A gripper for espresso portafilters closes two jaws on the handle, and each jaw needs a long finger: 4,000 a year. Take z from the gripper's mounting face and x from its centre line, with the jaws closed. The finger bolts against a block whose outer face is at x 22, from z 130 to 192, with two M4 threads at z 138 and 150. On its inner side it carries a rubber pad from z 194 to 254, and the handle pushes it outward with 140 N at the pad's middle. Near its far end it works close to the machine, where width is short. Steam, coffee and wiping down are daily.

The push tries to lift the finger off its block, so the upper screw is where it bends: 140 × (224 − 150) = 10.4 N m. I make it a bar 14 mm wide and 8 mm thick in 6061-T6. Even if the 9 mm countersink went right through, the stress would be 10,400 / (5 × 8² / 6) = 195 MPa, or about 220 with the edges chamfered, under the 275 MPa at which this alloy yields.

The bar is straight up to z 230. From there it curves inward at a radius of 60 mm through 28°. This brings its outer side from x 30 back to x 22 at the tip, which takes 16 mm off the width over both fingers beside the machine.

It is milled from square bar, and two countersunk holes keep the screw heads flush. Long edges are chamfered by 1 mm for the hands that clean it, and black anodising protects it from coffee.

The model, in FreeCAD:

```python
"""Finger."""

import math
import FreeCAD as App
import Part
from FreeCAD import Vector

CLEAR = {2: 2.4, 2.5: 2.9, 3: 3.4, 4: 4.5, 5: 5.5, 6: 6.6, 8: 9, 10: 11}
BLOCK_X = (4, 22)
BLOCK_Z = (130, 192)
FINGER_T, FINGER_H, FINGER_KNEE, FINGER_R, FINGER_SWEEP = 8, 14, 230, 60, 28
TIP_R = 2.5


def polar(r, angle):
    return Vector(r * math.cos(math.radians(angle)), 0, r * math.sin(math.radians(angle)))


FINGER_SCREWS = [138, 150]  # z


def finger_outline():
    """A straight bar whose tip curves in toward the portafilter's bowl."""
    inner, outer = BLOCK_X[1], BLOCK_X[1] + FINGER_T
    centre = Vector(inner - FINGER_R, 0, FINGER_KNEE)

    def curve(r, inward):
        """A long arc and the rounded corner at its tip, with the corner's end."""
        reach = r + inward * TIP_R
        turn = math.degrees(math.asin(TIP_R / reach))
        angle = FINGER_SWEEP - turn
        middle = centre + polar(reach, angle)
        start = centre + polar(r, angle)
        end = centre + polar(reach * math.cos(math.radians(turn)), FINGER_SWEEP)
        bisector = (start - middle) + (end - middle)
        bisector.normalize()
        long_arc = Part.Arc(centre + polar(r, 0), centre + polar(r, angle / 2), start)
        corner = Part.Arc(start, middle + bisector * TIP_R, end)
        return long_arc.toShape(), corner.toShape(), end

    near, near_corner, near_end = curve(FINGER_R, 1)
    far, far_corner, far_end = curve(FINGER_R + FINGER_T, -1)
    bar = Part.makePolygon([
        Vector(inner, 0, FINGER_KNEE),
        Vector(inner, 0, BLOCK_Z[0]),
        Vector(outer, 0, BLOCK_Z[0]),
        Vector(outer, 0, FINGER_KNEE),
    ])
    tip = Part.LineSegment(far_end, near_end).toShape()
    return Part.Face(Part.Wire(bar.Edges + [far, far_corner, tip, near_corner, near]))


def finger_holes():
    """Clearance holes with a 90 degree countersink, in from the outer face."""
    d, depth, sink = CLEAR[4], FINGER_T + 0.3, 9
    inward = Vector(-1, 0, 0)
    tools = []
    for z in FINGER_SCREWS:
        seat = Vector(BLOCK_X[1] + FINGER_T, 0, z)
        tools.append(Part.makeCylinder(d / 2, depth, seat, inward))
        tools.append(Part.makeCone(sink / 2, 0, sink / 2, seat, inward))
    return tools


outline = finger_outline().translated(Vector(0, -FINGER_H / 2, 0))
part = outline.extrude(Vector(0, FINGER_H, 0))
rims = [e for e in part.Edges if abs(abs(e.CenterOfMass.y) - FINGER_H / 2) < 1e-3]
part = part.makeChamfer(1, rims)
result = part.cut(finger_holes())
Part.show(result)
```
